Contact for a four-pole M12 sensor plug, moulded into a plastic floor. Distances run from its contact tip.
- Contact: 1 mm diameter, free for the first 6 mm, to suit IEC 61076-2-101 sockets.
- Floor: PSU, from 6 to 8.5 mm. The pin must hold in it and give resin a closed surface.
- Behind the floor the pin stands in a well 4 mm deep. Three of the four get a thin stranded lead (AWG 28), soldered from behind, and the joint must be reachable above the well. A circuit board begins at 14.5 mm.
- Neighbouring pins are 3.5 mm away, centre to centre.
- Plugging in takes 30 N over four pins; assume one could take it all.
- 0.2 A, low contact resistance after years in damp air.
- 200,000 a year.

At 200,000 a year, heading from wire wastes almost nothing, and C260 brass is ductile enough for it without lead. One blow extrudes the 1 mm contact; the next upsets the collar and sinks the solder cup. Gold over nickel keeps the contact resistance low.

The collar is 2 mm across and 0.7 mm thick, in the middle of the floor, with 0.9 mm of plastic on each side. Plugging pushes it against the ring outside the 1.5 mm tail, 1.37 mm². If one pin took all 30 N, that is 22 MPa on the PSU, well under its yield of about 70.

The pin is 14 mm long, so its end stands 1.5 mm above the well and stops 0.5 mm short of the board's edge. The cup there, 0.9 mm wide and 2 mm deep, holds the lead while it is soldered. The tip is bevelled to find the socket.

CAD program (build123d, mm):

```python
"""Pin."""

from build123d import *

EDGE = 0.2
PIN_D = 1
PIN_FREE = 6
PIN_L, COLLAR_D, COLLAR_T = 14, 2, 0.7
TAIL_D, SOLDER_CUP_D, SOLDER_CUP_L = 1.5, 0.9, 2
CAP_FLOOR = 2.5


def pin_outline():
    """Half section of a pin: tip, contact, the collar that anchors it in the cap, and the tail with its solder cup."""
    pin, collar, tail, cup = PIN_D / 2, COLLAR_D / 2, TAIL_D / 2, SOLDER_CUP_D / 2
    collar_z, cup_z = PIN_FREE + (CAP_FLOOR - COLLAR_T) / 2, PIN_L - SOLDER_CUP_L
    return [(0, 0), (pin - EDGE, 0), (pin, 2 * EDGE), (pin, collar_z), (collar, collar_z), (collar, collar_z + COLLAR_T),
            (tail, collar_z + COLLAR_T), (tail, PIN_L), (cup, PIN_L), (cup, cup_z), (0, cup_z)]


with BuildPart() as pin:
    with BuildSketch(Plane.XZ):
        Polygon(*pin_outline(), align=None)
    revolve()

result = pin.part
```
